Two gears turn behind the front plate of a grinder, within reach of the operator's fingers and under falling abrasive dust; this part closes them in from above. Measure x from the plate's left end, y back from its front face and z up from its top edge. The plate is 12 mm thick. The gear axes are at x 25 and 68.5, both at z -13; the gears are 39 and 54 mm across, with teeth from y 14 to 26 and hubs to y 36. Casting and side pan around them end at z 2. Moving parts pass behind y 65 and above z 28. The cover comes off for greasing twice a year, and 300 a year are needed.

The larger gear reaches z 14. A roof whose underside is at z 19.8 clears it by 5.8 mm and stays below the moving parts. In plan the box is 110 x 40 mm, which takes in both gears and their hubs.

The only good place to hold it is the plate's top edge. The front wall therefore goes down to a foot, folded forward onto that edge, with two holes for M4 screws that can be reached from above. The other three walls are 18.5 mm deep and end 0.5 mm above the casting. They don't rub and don't lift the foot, and the slit is too narrow for a finger.

Sheet of 1.2 mm is stiff enough once it has walls on all sides. It is laser cut and folded, which needs no special tool at 300 a year. The side walls are separated from the end walls at the corners, so each bend is free. Powder coating protects it.

The part in build123d (millimetres):

```python
"""Gear cover. Its origin is the middle of the box's upper front edge: x 55, y 10.5, z 21 as the brief measures."""

from build123d import *

UP = (0, 0, 1)
DOWN = (0, 0, -1)
RIGHT = (1, 0, 0)
BACK = (0, 1, 0)
ORIGIN, SIDES = (0, 0, 0), (-1, 1)
CUT, BASED = Mode.SUBTRACT, (Align.CENTER, Align.CENTER, Align.MIN)
CLEAR = {4: 4.5, 5: 5.5, 6: 6.6, 8: 9, 10: 11, 14: 15.5}
BEND_RELIEF = 0.8
SADDLE_Y = (-133, 192)
APRON_T = 12
APRON_FRONT = SADDLE_Y[0] - APRON_T
GEAR_COVER, GEAR_COVER_SKIRT, GEAR_COVER_T, GEAR_COVER_AT = (110, 40, 21), 18.5, 1.2, (-142, -134.5)
GEAR_COVER_SCREWS = [(-45, -6), (38, -6)]


def facing(at, way=UP, turn=0):
    """A place whose z axis points the given way."""
    return Plane(at, x_dir=BACK if way[0] else RIGHT, z_dir=way).location * Rot(0, 0, turn)


def level(points, z):
    return [(x, y, z) for x, y in points]


def span(size, middle=0):
    return middle - size / 2, middle + size / 2


def outline(points):
    """A closed sketch through (u, v), or (u, v, corner radius)."""
    with BuildSketch() as sketch:
        with BuildLine():
            Polyline(*[point[:2] for point in points], close=True)
        make_face()
        for u, v, radius in (point for point in points if len(point) == 3):
            fillet(sketch.vertices().sort_by_distance((u, v, 0))[0], radius)
    return sketch.sketch


def prism(points, axis, ends, mode=Mode.ADD):
    """Extrudes an outline along an axis: (y, z) along X, (x, z) along Y, (x, y) along Z."""
    plane, way = {"X": (Plane.YZ, RIGHT), "Y": (Plane.XZ, BACK), "Z": (Plane.XY, UP)}[axis]
    extrude(Pos(Vector(way) * ends[0]) * (plane * outline(points)), ends[1] - ends[0], dir=way, mode=mode)


def slab(xs, ys, zs, mode=Mode.ADD):
    with Locations((min(xs), min(ys), min(zs))):
        Box(*(abs(b - a) for a, b in (xs, ys, zs)), align=Align.MIN, mode=mode)


def bosses(d, length, places=(ORIGIN,), way=UP, mode=Mode.ADD):
    with Locations(*[place if isinstance(place, Location) else facing(place, way) for place in places]):
        Cylinder(d / 2, length, align=BASED, mode=mode)


def holes(d, depth, places=(ORIGIN,), way=DOWN):
    bosses(d, depth, places, way, CUT)


def channel(us, depths, t):
    """The section of a sheet folded down at both ends, with its top at 0 and an inside radius of one thickness."""
    (a, b), (left, right) = us, depths
    return [(a, -left), (a + t, -left), (a + t, -t, t), (b - t, -t, t), (b - t, -right), (b, -right), (b, 0, 2 * t), (a, 0, 2 * t)]


(length, width, height), t = GEAR_COVER, GEAR_COVER_T
toe, skirt = APRON_FRONT - GEAR_COVER_AT[1], GEAR_COVER_SKIRT
with BuildPart() as cover:
    foot = [(0, t - height, t), (toe, t - height), (toe, -height), (t, -height, 2 * t)]
    prism(foot + channel((0, width), (height, skirt), t)[2:], "X", span(length - 4 * t))
    prism(channel(span(length), (skirt, skirt), t), "Y", (2 * t, width - 2 * t))
    for side in SIDES:
        slab((side * length / 2, side * (length / 2 - t)), (0, width), (-skirt, -2 * t - BEND_RELIEF))
    holes(CLEAR[4], t, level(GEAR_COVER_SCREWS, -height), UP)

result = cover.part
```
